Four long screws hold a servo motor's aluminium body together, end to end. At 30,000 motors a year that makes 120,000 screws.

- The head sits in a counterbore 7.5 mm across and 2.9 mm deep, and must not stand out of it: a gasket lies on top.
- Below the counterbore come 2.1 mm of bracket and 91 mm of frame, both with 4.5 mm clearance holes.
- Then follows an M4 thread in die-cast aluminium, 8.1 mm deep.
- Each screw clamps with at least 2 kN, and the four resist 7.16 N m between the body's parts by friction.
- The body warms by up to 60 K.
- It is tightened from the head end, and the surroundings are damp.

Length comes first: 93.1 mm of grip plus a sound hold in aluminium. At 100 mm under the head, 6.9 mm enters the thread and 1.2 mm remains before its end.

Aluminium grows more than steel, so heat tightens the screw by at most 11e-6 x 60 x 205,000 = 135 MPa in the shank, or 1.3 kN. With 2 kN of preload the M4 thread's 8.78 mm² then carries 380 MPa, which class 8.8 bears.

At 120,000 a year the screw is cold headed from 23MnB4, its thread rolled, then hardened and zinc plated. The 3.55 mm shank is the rolling diameter, so the blank needs no turning. Only the last 12 mm is threaded.

The head is 7 mm across and 2.8 mm high, which leaves it 0.1 mm below the surface. Its 3 mm hexagon socket is only 1.4 mm deep, so that 1.4 mm of steel remains beneath.

CAD program (build123d, mm):

```python
"""Tie screw."""

from build123d import *

TIE_L, TIE_SHANK_D, TIE_ROLLED, TIE_HEAD, TIE_SOCKET = 100, 3.55, 12, (7, 2.8), (3, 1.4)


def level(z):
    return Plane.XY.offset(z)


def half_section(points, rounds=()):
    """A face to revolve about z, from (radius, z) corners; rounds: (index of a corner, radius)."""
    with BuildSketch() as sketch:
        Polygon(*points, align=None)
        for index, radius in rounds:
            fillet(sketch.vertices().sort_by_distance((*points[index], 0))[0], radius)
    return Plane.XZ * sketch.sketch


def tie_screw_corners(thread_d):
    """Half section of the through bolt: a low head, a shank at the pitch diameter and a rolled M4 thread."""
    shank, (head_d, head_h) = TIE_SHANK_D / 2, TIE_HEAD
    return [(0, -TIE_L), (1.5, -TIE_L), (thread_d / 2, thread_d / 2 - 1.5 - TIE_L), (thread_d / 2, TIE_ROLLED - TIE_L), (shank, TIE_ROLLED - TIE_L),
            (shank, -0.2), (shank + 0.2, 0), (head_d / 2, 0), (head_d / 2, head_h - 0.4), (head_d / 2 - 0.4, head_h), (0, head_h)]


with BuildPart() as part:
    revolve(half_section(tie_screw_corners(4)), Axis.Z)
    with BuildSketch(level(TIE_HEAD[1])):
        RegularPolygon(TIE_SOCKET[0] / 2, 6, major_radius=False)
    extrude(amount=-TIE_SOCKET[1], mode=Mode.SUBTRACT)

result = part.part
```
